- Carries one phase of a thruster motor from a copper block inside the housing to a cable lug outside: 320 A for hours, 490 A for ten seconds.
- Datum: the block's flat top, 12 x 10 mm. The block is 8 mm thick with an M6 thread right through.
- The housing's outside lies up to 8.5 mm above. The part passes through a slot 18 mm wide, and three stand in a row 20 mm apart.
- The lug's palm is 3.5 mm thick and carries a 1.5 mm spring washer. One M6 x 25 screw clamps everything to the block; it needs 6 mm of thread and must not come out below.
- Epoxy is cast round it all: at least 3 mm between live metal and the aluminium housing.
- 450 a year.

The screw is stainless and conducts badly, so the current needs its own copper path round it. A turned copper sleeve does that, drilled 6.4 mm for the screw.

The slot sets the diameter: 18 mm less 3 mm of epoxy on each side leaves 12 mm. The section is then 81 mm², or 4 A/mm² at 320 A, and the post itself loses only about 0.3 W.

The screw sets the length. Of its 25 mm, palm and washer take 5. A post under 12 mm would let the tip out below the block, and one over 14 mm would leave less than 6 mm of thread. At 12.5 mm the screw holds by 7.5 mm, and the lug stands at least 4 mm clear of the housing.

Both end faces are turned flat, since they are the contacts, and the post is tinned so that they don't oxidise.

CAD program (build123d, mm):

```python
"""Terminal post."""

from math import acos, copysign, tan
from build123d import *

POST_D = 12
POST_LENGTH = 12.5
CLEAR = {4: 4.5, 5: 5.5, 6: 6.4, 8: 9}
POST = [(POST_D / 2, 0, 0.2), (POST_D / 2, POST_LENGTH, 0.2), (0, POST_LENGTH), (0, 0)]


def outline(corners):
    """The closed outline as (x, y, radius): the radius of the arc that leads there, positive if it turns left, or 0 for a line."""
    points = []
    for before, (x, y, *size), after in zip(corners[-1:] + corners[:-1], corners, corners[1:] + corners[:1]):
        if not size:
            points.append((x, y, 0))
            continue
        back, on = (Vector(p[0] - x, p[1] - y).normalized() for p in (before, after))
        fillet_r = max(-size[0], 0)
        run = fillet_r / tan(acos(back.dot(on)) / 2) if fillet_r else size[0]
        points += [(x + back.X * run, y + back.Y * run, 0), (x + on.X * run, y + on.Y * run, copysign(fillet_r, on.cross(back).Z))]
    return points


def figure(corners, plane=Plane.XZ):
    """The sketch of an outline, by default as a half section to revolve about Z."""
    points = outline(corners)
    with BuildSketch(plane, mode=Mode.PRIVATE) as sketch:
        with BuildLine():
            for start, (x, y, radius) in zip(points[-1:] + points[:-1], points):
                if radius:
                    RadiusArc(start[:2], (x, y), -radius)
                else:
                    Line(start[:2], (x, y))
        make_face()
    return sketch.sketch


with BuildPart() as part:
    revolve(figure(POST), Axis.Z)
    Hole(CLEAR[6] / 2)

result = part.part
```
